Pinion for a tiny solar motor in a toy, 100,000 a year, pressed on at the factory. All distances are from the motor's front face.

The shaft is steel, 0.8 mm in diameter, and stands out 4 mm. A 2.2 mm nose round it stands 0.5 mm proud and must not be touched. The motor goes into its housing with the pinion already on, through a 4.5 mm hole.

It drives a wheel with 28 teeth, module 0.4, 20 degrees, profile shift -0.4, on an axis 7.2 mm away. That wheel's teeth lie between 1.45 and 2.95 mm, and can float by 0.15 mm either way. The speed should fall by 3.5.

The motor gives 0.03 mN m at 10,000 rpm. A child pushing the toy can spin it more than twice as fast. The press must not bend the shaft or split the pinion.

A 3.5 to 1 step into 28 teeth calls for 8. So few teeth are badly undercut at the root, so I shift the profile by +0.4, which also matches the wheel's -0.4 at 7.2 mm. The tips are trimmed by 0.1 mm. The outside is then 4.1 mm, and passes the 4.5 mm hole.

The pinion is 2.6 mm wide and sits from 1.2 to 3.8 mm. That covers the wheel wherever it floats, clears the motor's nose, and keeps the whole bore on the shaft.

A plain interference bore this small would be hard to hold in a moulding, and could split. Instead the bore is 0.9 mm, with three ribs that leave 0.72 mm and crush on the shaft. The wall under the teeth is 0.8 mm. The torque is tiny, so this light grip should do; slip is to be tested.

Acetal is moulded complete with its teeth, and needs no cutting.

The part in build123d (millimetres):

```python
"""Motor pinion. Its end toward the motor, with the bore's lead-in, lies on z = 0, which is 1.2 mm from the motor's front face."""

import math
from build123d import *

DRAFT = 1
CRUSH, CRUSH_W, PLAY = 0.2, 0.25, 0.2  # ribbed_seat's usual crush across, rib width and play; this bore takes PINION_CRUSH and half of PLAY instead
PINION_CRUSH = 0.08
MODULE = 0.4  # at module 0.3 the pinions' walls are too thin to fill
PRESSURE_ANGLE, SHIFT, BACKLASH, PINION_TIP_CUT = 20, 0.4, 0.08, 0.1
PINION_TEETH = 8
MOTOR_PINION_W = 2.6
MOTOR_SHAFT_D = 0.8


def tan(degrees):
    return math.tan(math.radians(degrees))


def turned(profile, at=(0, 0)):
    """A solid of revolution about an upright axis, from its points (radius, z)."""
    with BuildPart() as solid:
        with BuildSketch(Plane(origin=(*at, 0), x_dir=(1, 0, 0), z_dir=(0, -1, 0))):
            Polygon((0, profile[0][1]), *profile, (0, profile[-1][1]), align=None)
        revolve(axis=Axis((*at, 0), (0, 0, 1)))
    return solid.part


def ribbed_seat(d, mouth, floor, at=(0, 0), roof=None, crush=CRUSH, play=PLAY, ribs=4, width=CRUSH_W):
    """A hole for a peg of diameter d, with crush ribs and a lead-in; it may be cored on from its floor to roof."""
    way, crest, wide = math.copysign(1, floor - mouth), (d - crush) / 2, (d + play) / 2
    with BuildPart() as hole:
        with BuildSketch(Plane(origin=(*at, mouth - way * 0.1))):
            Circle(wide)
            with PolarLocations(d / 2, ribs, 45):
                Rectangle(d / 2, width, mode=Mode.SUBTRACT)
            Circle(crest)
        extrude(amount=floor - mouth + way * 0.1)
        add(turned([(wide + 0.75 * play, mouth - way * 0.1), (crest - 0.05, mouth + way * 1.75 * play)], at))
        if roof:
            add(turned([(crest - 0.03, floor - way * 0.1), (crest - 0.03 - abs(roof - floor) * tan(DRAFT), roof)], at))
    return hole.part


def teeth(count, shift, tip_cut=0, turn=0):
    """An involute gear's outline, with a tooth at the angle turn."""
    pitch, angle = MODULE * count / 2, math.radians(PRESSURE_ANGLE)
    base, root, tip = pitch * math.cos(angle), pitch - MODULE * (1.25 - shift), pitch + MODULE * (1 + shift) - tip_cut
    involute = lambda r: math.tan(a := math.acos(min(base / r, 1))) - a
    thick = MODULE * (math.pi / 2 + 2 * shift * math.tan(angle)) - BACKLASH / 2
    half = lambda r: thick / (2 * pitch) + involute(pitch) - involute(r)
    low = max(base, root)
    with BuildSketch() as outline:
        with BuildLine():
            for k in range(count):
                middle, step = math.radians(turn) + 2 * math.pi * k / count, 2 * math.pi / count
                at = lambda r, side, on=0: (r * math.cos(middle + on + side * half(r)), r * math.sin(middle + on + side * half(r)))
                for side in (-1, 1):
                    ThreePointArc(at(low, side), at((low + tip) / 2, side), at(tip, side))
                    if low > root:
                        Line(at(root, side), at(low, side))
                Line(at(tip, -1), at(tip, 1))
                Line(at(root, 1), at(root, -1, step))
        make_face()
    return outline.sketch


with BuildPart() as pinion:
    extrude(teeth(PINION_TEETH, SHIFT, PINION_TIP_CUT), amount=MOTOR_PINION_W)
    add(ribbed_seat(MOTOR_SHAFT_D, 0, MOTOR_PINION_W, crush=PINION_CRUSH, play=PLAY / 2, ribs=3), mode=Mode.SUBTRACT)

result = pinion.part
```
